This is the lid of the pan drive in a drone's camera head. It steadies the top of the turning shaft, and the whole 0.7 kg head hangs from it, at up to 3 g.

Datum: the housing's top face, up positive, angles about the pan axis. The housing is 62 across with a 40.05 bore, and has M3 threads at radius 28, at 45° and every 90° on. The shaft's bearing, 17 x 26 x 5, sits from -2.5 to 2.5. An encoder board hangs at -2.5, on M2 screws at radius 17.3, at 113° and 157°. The carrying plate lies on top at 7, with M3 screws at radius 17, at 0° and every 90°. A 12.5 mm slip ring drops in from above; its 24 mm flange has three M2 screws at radius 9. Two 1.5 mm leads rise at radius 17, at 135° and 315°. A key must reach 7 mm housing holes at radius 25, at 0° and 180°. 60 a year.

What matters is that the bearing runs true to the housing. I turn the lid from 6061 and cut the bearing seat and a 40 mm spigot in one chucking; the spigot centres it in the housing. The seat is 26.02 mm, which leaves room for retaining compound, and the bearing stops against a shoulder.

The flange is 62 mm across and 7 mm thick. The head at 3 g is only 21 N, so thread depth decides the thickness, not strength. At radius 17 the flange and spigot together are 9.5 mm deep, which takes blind M3 threads of 7 mm without breaking through.

The slip ring gets a 12.6 mm bore and three M2 threads. Two blind M2 threads from below hold the encoder board. Two 4 mm holes take the leads in rubber bushes, and two 7 mm holes let the key through. Four 3.4 mm holes hold the lid down. The milled holes come last, so they don't disturb the turned seats.

CAD program (FreeCAD, mm):

```python
"""Pan deck. The datum, the housing's top face, is at z = 97."""

import math
import FreeCAD as App
import Part
from FreeCAD import Vector

PITCH = {2: 0.4, 2.5: 0.45, 3: 0.5}
CLEAR = {2: 2.4, 2.5: 2.9, 3: 3.4}
RUN_OUT = 3  # pitches of drilled hole under a blind thread
POINT = 140  # drill point
LEAD_IN = 0.3
GLUE = 0.05
NECK_D = 62
B6803 = (17, 26, 5, 19.9)  # bore, outside, width, inner ring
DECK_SEAT = B6803[1] + 0.02  # room for retaining compound
PAN_TOP_BEARING_Z = 94.5
HOUSING_TOP = 97
DECK_TOP = 104
PAN_MOTOR = (40, 27, 20, 12)  # stator outside and bore, rotor bore, length
HOUSING_HOLE_R = 25
HOUSING_HOLE_D = 7
DECK_SCREW_R = 28
HANGER_SCREW_R = 17
READ_HEAD_AT = 135
READ_HEAD_R = 17.3
READ_HEAD_SPREAD = 22
DECK_WAYS, DECK_WAY_R, DECK_WAY_D = (READ_HEAD_AT, READ_HEAD_AT + 180), 17, 4
SLIP_BODY = 12.5
SLIP_SCREW_R = 9
UP, DOWN = Vector(0, 0, 1), Vector(0, 0, -1)


def polar(r, angle):
    return r * math.cos(math.radians(angle)), r * math.sin(math.radians(angle))


def ring_of(r, count, first=0):
    return [polar(r, first + 360 * k / count) for k in range(count)]


DECK_SCREWS = ring_of(DECK_SCREW_R, 4, 45)
HANGER_SCREWS = ring_of(HANGER_SCREW_R, 4)
SLIP_SCREWS = ring_of(SLIP_SCREW_R, 3, 90)
DECK_WAY_PLACES = [polar(DECK_WAY_R, a) for a in DECK_WAYS]
DRIVER_WAYS = ring_of(HOUSING_HOLE_R, 2)  # for the key, over the housing's 7 mm holes
READ_HEAD_SCREWS = [polar(READ_HEAD_R, READ_HEAD_AT + s * READ_HEAD_SPREAD) for s in (-1, 1)]


def bore(d, depth, at, way):
    return Part.makeCylinder(d / 2, depth, at, way)


def drilled(d, depth, at, way):
    """A blind hole that ends in the drill's point."""
    point = Part.makeCone(d / 2, 0, d / 2 / math.tan(math.radians(POINT / 2)), at + way * depth, way)
    return bore(d, depth, at, way).fuse(point)


def tapped(d, depth, at, way):
    drill = drilled(d - PITCH[d], depth + RUN_OUT * PITCH[d], at, way)
    return bore(d, depth, at, way).fuse(drill).removeSplitter()


def through(d, points):
    """Holes through the whole deck."""
    depth = DECK_TOP - PAN_TOP_BEARING_Z + 2
    return [bore(d, depth, at, DOWN) for at in at_height(points, DECK_TOP + 1)]


def at_height(points, z):
    return [Vector(x, y, z) for x, y in points]


def broken(corners):
    """Corners (r, z) of a turned outline; (r, z, c) is chamfered by c."""
    points = []
    for k, corner in enumerate(corners):
        here = Vector(corner[0], 0, corner[1])
        if len(corner) == 2:
            points.append(here)
            continue
        for other in (corners[k - 1], corners[(k + 1) % len(corners)]):
            points.append(here + (Vector(other[0], 0, other[1]) - here).normalize() * corner[2])
    return points


def section(corners):
    """The half section of a turned piece."""
    points = broken(corners)
    return Part.Face(Part.makePolygon(points + points[:1]))


HANGER_THREAD = 7
READ_HEAD_THREAD = 4
PAN_SHAFT_TOP = PAN_TOP_BEARING_Z + B6803[2]
DECK_SECTION = [
    (DECK_SEAT / 2, PAN_TOP_BEARING_Z, LEAD_IN), (PAN_MOTOR[0] / 2, PAN_TOP_BEARING_Z, LEAD_IN), (PAN_MOTOR[0] / 2, HOUSING_TOP), (NECK_D / 2, HOUSING_TOP, LEAD_IN),
    (NECK_D / 2, DECK_TOP, LEAD_IN), (SLIP_BODY / 2 + GLUE, DECK_TOP, LEAD_IN), (SLIP_BODY / 2 + GLUE, PAN_SHAFT_TOP + 0.8), (B6803[1] / 2 - 1.5, PAN_SHAFT_TOP + 0.8),
    (B6803[1] / 2 - 1.5, PAN_SHAFT_TOP), (DECK_SEAT / 2, PAN_SHAFT_TOP)]

deck = section(DECK_SECTION).revolve(Vector(0, 0, 0), UP, 360)

holes = through(CLEAR[3], DECK_SCREWS)
holes += through(HOUSING_HOLE_D, DRIVER_WAYS)
holes += through(DECK_WAY_D, DECK_WAY_PLACES)
holes += [tapped(3, HANGER_THREAD, at, DOWN) for at in at_height(HANGER_SCREWS, DECK_TOP)]
holes += through(2, SLIP_SCREWS)
holes += [tapped(2, READ_HEAD_THREAD, at, UP) for at in at_height(READ_HEAD_SCREWS, PAN_TOP_BEARING_Z)]

result = deck.cut(holes).removeSplitter()
Part.show(result)
```
